- A pair of these holds a short sprung mast upright on the deck of an inspection ROV, one on each side.
- Datum: the line where the mast foot's side face meets the base disc. Y runs away from the mast, Z up, X along the line from its middle.
- Mast foot: aluminium, flat side, M4 threads at X = ±10, Z = 12.
- Base disc: 3 mm thick, with clearance holes for M3 at X = ±10, Y = 9, over threads in the deck. Its rim lies 18 mm out at the middle.
- Load: a line snags the mast with 20 N, 180 mm up. The two sides' deck screws are 66 mm apart.
- Salt water and spray, and often knocked in transport.
- 300 a year.

The snag tips the mast with 20 × 180 = 3,600 N mm, so one side's deck screws pull with about 55 N. That force bends the foot 7 mm from the upright: 385 N mm on a section of 30 × 2 mm, or 19 MPa. Sheet of 2 mm is ample, and it stays stiff when knocked.

Stainless steel 316 needs no coating that a screw head could scratch through. In salt water it makes the aluminium that it touches corrode, so barrier paste goes on its faces against the mast foot and the disc, and on the screws. The blank is laser-cut and bent once, with a 2 mm inside radius.

The foot is 14 mm deep, which keeps it inside the disc's rim. The upright is 18 mm high and has three 4.5 mm holes in a row; the outer two take the mast's screws.

The two 3.4 mm foot holes are drilled after bending and measured from the heel. Spread in the bend then does not shift them against the deck's threads. Both sides use the same piece.

CAD program (build123d, mm):

```python
"""Mast angle. The heel of the angle is the origin; y points away from the mast."""

import math
from build123d import *

ENDS = (-1, 1)  # the two ends along x
CLEARANCE = {2: 2.4, 3: 3.4, 4: 4.5, 5: 5.5, 6: 6.6}
MAST_FLAT = 24
ANGLE_T, ANGLE_L, ANGLE_H, ANGLE_FOOT, ANGLE_SCREW_X, ANGLE_SCREW_Z, ANGLE_SCREW_Y = 2, 30, 18, 14, 10, 12, 33


def sin(degrees):
    return math.sin(math.radians(degrees))


def tan(degrees):
    return math.tan(math.radians(degrees))


def corners(points):
    """A closed chain through points (u, v) or (u, v, r): r > 0 rounds that corner, r < 0 chamfers it. Gives (entry, middle of the arc or None, exit) for each."""
    chain = []
    for before, here, after in zip(points[-1:] + points[:-1], points, points[1:] + points[:1]):
        corner, r = Vector(*here[:2]), here[2] if len(here) > 2 else 0
        back, on = (Vector(*before[:2]) - corner).normalized(), (Vector(*after[:2]) - corner).normalized()
        half = back.get_angle(on) / 2
        run = r / tan(half) if r > 0 else -r
        middle = corner + (back + on).normalized() * (r / sin(half) - r) if r > 0 else None
        chain.append((corner + back * run, middle, corner + on * run))
    return chain


def outline(points, plane=Plane.XY):
    """The face inside corners(points), on a plane."""
    clockwise = sum(p[0] * q[1] - p[1] * q[0] for p, q in zip(points, points[1:] + points[:1])) < 0
    chain, edges = corners(points[::-1] if clockwise else points), []
    for (start, middle, end), (following, _, _) in zip(chain, chain[1:] + chain[:1]):
        if middle is not None:
            edges.append(Edge.make_three_point_arc(start, middle, end))
        elif (end - start).length > 1e-6:
            edges.append(Edge.make_line(start, end))
        if (following - end).length > 1e-6:
            edges.append(Edge.make_line(end, following))
    return plane * Face(Wire(edges))


def facing(point, direction):
    """The place at point whose z looks along direction."""
    return Plane(origin=tuple(point), z_dir=tuple(direction)).location


DOWN = (Align.CENTER, Align.CENTER, Align.MAX)


def bore(d, depth):
    """A plain hole down from each current place."""
    Cylinder(d / 2, depth, align=DOWN, mode=Mode.SUBTRACT)


with BuildPart() as angle:
    extrude(outline([(0, 0, 2 * ANGLE_T), (ANGLE_FOOT, 0), (ANGLE_FOOT, ANGLE_T), (ANGLE_T, ANGLE_T, ANGLE_T), (ANGLE_T, ANGLE_H), (0, ANGLE_H)], Plane.YZ), amount=ANGLE_L / 2, both=True)
    with Locations(*((e * ANGLE_SCREW_X, ANGLE_SCREW_Y - MAST_FLAT, ANGLE_T) for e in ENDS)):
        bore(CLEARANCE[3], ANGLE_T)
    with Locations(*(facing((k * ANGLE_SCREW_X, ANGLE_T, ANGLE_SCREW_Z), (0, 1, 0)) for k in (-1, 0, 1))):
        bore(CLEARANCE[4], ANGLE_T)

result = angle.part
```
